- Cushions the back of a child's hand against the roof of a hard prosthetic palm shell.
- Roof, measured from the wrist axis and the shell's rim: it starts at 10 mm and keeps one section up to 44 mm, then narrows. Its crest is 26 mm above the rim. The crown has a 70 mm radius, and the shoulders 13 mm, in a room 66 mm wide.
- The padded floor opposite lies 12.3 mm below the rim at the entry. It climbs forward at 12°, to 5.6 mm below the rim at 43 mm.
- The hand between them is 50 mm wide and 30 mm thick, and slides in from the rear.
- Load: about 5 N, as the shell and its fingers rest on the back of the open hand.
- Sweat and lukewarm washing. It must be renewable without tools.
- 40 a year, each cut to the child's scale.

Foam 3 mm thick leaves 26 + 12.3 − 3 = 35.3 mm at the entry, for a hand 30 mm thick. Further forward the floor climbs: a liner that runs to 43 mm leaves only 26 + 5.6 − 3 = 28.6 mm there, and pinches a hand that is still 30 mm thick by 1.4 mm. The liner therefore ends at 36 mm from the wrist axis, where the floor lies 7.1 mm below the rim and the gap is 26 + 7.1 − 3 = 30.1 mm. Ahead of it the roof is bare; at 43 mm a hand that lies on the floor clears it by 26 + 5.6 − 30 = 1.6 mm.

I cut a plain rectangle from self-adhesive sheet and press it to the roof. A flat blank only lies smooth on a surface that curves one way. At 36 mm the liner ends well before the roof starts to narrow. At the rear it begins at 9 mm, 1 mm past the roof's edge, so the hand meets foam first.

Across the hand it follows the crown and then 40° of each shoulder, about 68 mm along the roof. That pads the top and its corners and leaves the upright sides bare.

The hand meets at most 50 mm of that width. With 27 mm of length, the 5 N spreads over some 1350 mm², or 3.7 kPa. A worn liner peels off.

CAD program (build123d, mm):

```python
"""Palm liner."""

from math import asin, degrees
from build123d import *

PALM_REAR = 10
ROOM_HALF, ROOM_TOP, ROOM_CORNER, ROOM_CROWN = 33, 26, 13, 70
LINER_T = 3
PALM_LINER_X, PALM_LINER_WRAP = (PALM_REAR - 1, 36), 40  # ends from the wrist axis, the rear one 1 past the roof's edge, the front one where the climbing floor still leaves 30; degrees of each shoulder


def across(x, skew=0, y=0):
    """A section plane across the hand, square to its length unless skewed."""
    return Plane(Pos(x, y, 0) * Rot(0, 0, skew) * Plane.YZ.location)


def crown_angle(half, corner, crown):
    return degrees(asin((half - corner) / (crown - corner)))


PALM_LINER_ARCS = [(ROOM_CROWN, crown_angle(ROOM_HALF, ROOM_CORNER, ROOM_CROWN)), (ROOM_CORNER, PALM_LINER_WRAP)]
span = PALM_LINER_X
top = ROOM_TOP
arcs = PALM_LINER_ARCS

with BuildPart() as foam:
    with BuildSketch(across(span[0])):
        with BuildLine():
            ends = []
            for inset in (0, LINER_T):
                at, way = Vector(0, top - inset), Vector(1, 0)
                for radius, angle in arcs:
                    arc = JernArc(at, way, radius - inset, -angle)
                    at, way = arc @ 1, arc % 1
                ends.append(at)
            Line(*ends)
            Line((0, top), (0, top - LINER_T))
        make_face()
        mirror(about=Plane.YZ)
    extrude(amount=span[1] - span[0], dir=(1, 0, 0))

result = foam.part
```
